Each first-stage planet of our track gearbox needs a pin to turn on; with three per gearbox that is 1,800 a year. The pin sits in an iron carrier. Count from the outer face of the carrier's plate.

- Carrier: 20 mm bores through the plate, from 0 to 7 mm, and through the cheek, from 22.4 to 27.4 mm.
- Bearing: HK2012 needle bearing, 12 mm long, midway between plate and cheek. It has no inner ring, so its needles run on the pin.
- Lock: a 3 x 16 mm spring pin, driven in from the carrier's rim through a radial hole at 3.5 mm. It ends just past the pin's centre.
- Thrust ring: it slides on the plate's outer face, across the end of the bore.

The pin goes in from the cheek side, and only that end can be reached while it is being lined up. The planet loads it with 2.9 kN and turns on it at 1,300 rpm in gear oil.

The pin is the inner race of a needle bearing, so its surface must be hard, round and smooth. I turn it from 16MnCr5 bar, carburise it and grind it to 20 h6.

Strength isn't critical. With the 2.9 kN taken as a point load between supports 20.9 mm apart, bending is 2,900 x 20.9 / 4 = 15 N m, or 19 MPa.

The length is 26.4 mm in a carrier 27.4 mm thick. Each end lies 0.5 mm below the surface, so the thrust ring can't catch on it.

A 3 mm cross hole, 3 mm from the plate end, takes the spring pin, which stops the pin from turning or sliding. That hole is out of sight once the pin is in. The cheek end therefore has a screwdriver slot, 2.5 mm wide and 1.5 mm deep, cut in line with the hole: it shows where the hole points and turns it into place. Hole and slot are cut before hardening, while the steel is soft.

CAD program (OpenSCAD, mm):

```openscad
// First pin. Its z = 0 is the plate end, 0.5 mm inside the outer face of the
// carrier's plate; z points to the cheek.

$fn = 96;

WIDTH_1 = 13;
PIN_D = 20;
WASHER_T = 1;
PLAY = 0.2;
PLATE_1 = 7;
CHEEK_1 = 5;
GAP_1 = WIDTH_1 + 2 * (WASHER_T + PLAY);
CARRIER_1_L = PLATE_1 + GAP_1 + CHEEK_1;
PIN_SUNK = 0.5;
ROLL_PIN_D = 3;
// a screwdriver slot in each planet pin, in line with its cross hole
SLOT_W = 2.5;
SLOT_DEPTH = 1.5;
PIN_H6 = PIN_D - 0.01;
CHAMFER = 0.5;

PIN_1_L = CARRIER_1_L - 2 * PIN_SUNK;

eps = 0.01;

// Turned rod with both end edges chamfered.
module rod(d, length, c = CHAMFER) {
    r = d / 2;
    rotate_extrude()
        polygon([
            [0, 0], [r - c, 0], [r, c],
            [r, length - c], [r - c, length], [0, length]
        ]);
}

module pin(length, plate) {
    difference() {
        rod(PIN_H6, length);

        translate([0, 0, plate / 2 - PIN_SUNK])
            rotate([0, 90, 0])
                cylinder(d = ROLL_PIN_D, h = PIN_D + 2 * eps, center = true);

        translate([0, 0, length])
            cube([PIN_D + 2 * eps, SLOT_W, 2 * SLOT_DEPTH], center = true);
    }
}

pin(PIN_1_L, PLATE_1);
```
